A robot's control cabinet needs one side wall that also serves as the operating panel.

- Datum: the wall's lower corner on the column side. u runs toward the door, v up.
- The folded cabinet shell is 283 mm deep and 490 mm high outside, with 3 mm outer bend radii. The wall is welded to its edge.
- It carries six 22 mm push buttons, 40 mm deep behind the panel, with 29 mm bezels, and twelve 12 mm lamps with 18 mm nuts.
- Behind it, a controller fills u = 8 to 128, v = 50 to 210, from 14 mm inside.
- A drive cover is screwed to its outside with M5 at (22, 190) and (22, 470). The nuts must be captive.
- Fingers press with up to 50 N. Dust must stay out.
- 150 a year.

The wall closes a folded shell, so it takes the shell's outline, 283 × 490 mm with 3 mm corners. The weld seam then follows the shell's edge. It is laser-cut from 1.5 mm DC01, the outline and all twenty holes together, and powder-coated after welding.

The buttons reach 40 mm in, but the controller begins 14 mm behind the panel. They therefore have to stand beyond its front at u = 128. I put them in one column at u = 194, at 42 mm pitch, which leaves 13 mm between bezels for a gloved finger. Their holes are 22.4 mm.

The lamps follow in two columns at u = 236 and 264, at the same pitch, so two lamps stand beside each button. Their 12.3 mm holes leave room for the nuts, also at the door's edge. Two 6.4 mm holes take self-clinching M5 nuts for the drive cover, since 1.5 mm sheet is too thin for a thread.

CAD program (build123d, mm):

```python
"""Button side: x = u + 320 and y = v + 260; z runs from the wall's inner face outward."""

import math
from functools import cache
from build123d import *

CLINCH = {4: (5.4, 7.9), 5: (6.4, 8.7)}  # shank and body of self-clinching nuts


def grid(us, vs):
    return [(u, v) for u in us for v in vs]


def row(pitch, count, middle=0):
    return [middle + pitch * (k - (count - 1) / 2) for k in range(count)]


SHEET, SHEET_R = 1.5, 1.5
CAB_X = 320
CAB_L = 283
CAB_Z = 260
CAB_H = 490
CAB_REAR, CAB_TOP = CAB_X + CAB_L, CAB_Z + CAB_H
BUTTON_D, LAMP_D = 22, 12
BUTTONS, LAMPS = grid((514,), row(42, 6, 400)), grid((556, 584), row(42, 6, 396))
COVER_SIDE_SCREWS = grid((342,), (450, 730))
UP = (0, 0, 1)
RIGHT = (1, 0, 0)
FAR = (0, 1, 0)
AXES = {"X": Vector(RIGHT), "Y": Vector(FAR), "Z": Vector(UP)}
STANDING = (Align.CENTER, Align.CENTER, Align.MIN)


def point(axis, at, along):
    """The point at 'along' on that axis; 'at' holds the other two coordinates in their usual order."""
    return {"X": (along, *at), "Y": (at[0], along, at[1]), "Z": (*at, along)}[axis]


def facing(origin, z, x=None):
    """The place at origin whose z, and x if given, point those ways."""
    return Plane(origin, x or (RIGHT if abs(Vector(z).X) < 0.5 else FAR), z).location


def places(axis, points, along, way=1):
    return [facing(point(axis, p, along), AXES[axis] * way) for p in points]


def rods(axis, points, d, a, b, mode=Mode.ADD):
    with Locations(*places(axis, points, min(a, b))):
        Cylinder(d / 2, abs(b - a), align=STANDING, mode=mode)


def holes(axis, points, d, a, b):
    rods(axis, points, d, a, b, Mode.SUBTRACT)


def outline(points, r=0):
    with BuildSketch() as s:
        turn = sum(a[0] * b[1] - a[1] * b[0] for a, b in zip(points, [*points[1:], points[0]]))
        Polygon(*(points if turn > 0 else points[::-1]), align=None)
        if r:
            fillet(s.vertices(), r)
    return s.sketch


def rounded(x, y, r):
    return outline([(x[0], y[0]), (x[1], y[0]), (x[1], y[1]), (x[0], y[1])], r)


def prism(sketch, axis, a, b, mode=Mode.ADD):
    """The sketch, drawn in the other two coordinates, from a to b along the axis."""
    plane = {"X": Plane.YZ.offset(a), "Y": Plane.XZ.offset(-a), "Z": Plane.XY.offset(a)}[axis]
    extrude(plane * sketch, abs(b - a), dir=AXES[axis] * math.copysign(1, b - a), mode=mode)


def cabinet_side():
    prism(rounded((CAB_X, CAB_REAR), (CAB_Z, CAB_TOP), SHEET + SHEET_R), "Z", 0, SHEET)


@cache
def make_button_side():
    with BuildPart() as p:
        cabinet_side()
        holes("Z", BUTTONS, BUTTON_D + 0.4, 0, SHEET)  # 22 mm cut-out of IEC 60947-5-1
        holes("Z", LAMPS, LAMP_D + 0.3, 0, SHEET)
        holes("Z", COVER_SIDE_SCREWS, CLINCH[5][0], 0, SHEET)
    return p.part


result = make_button_side()
```
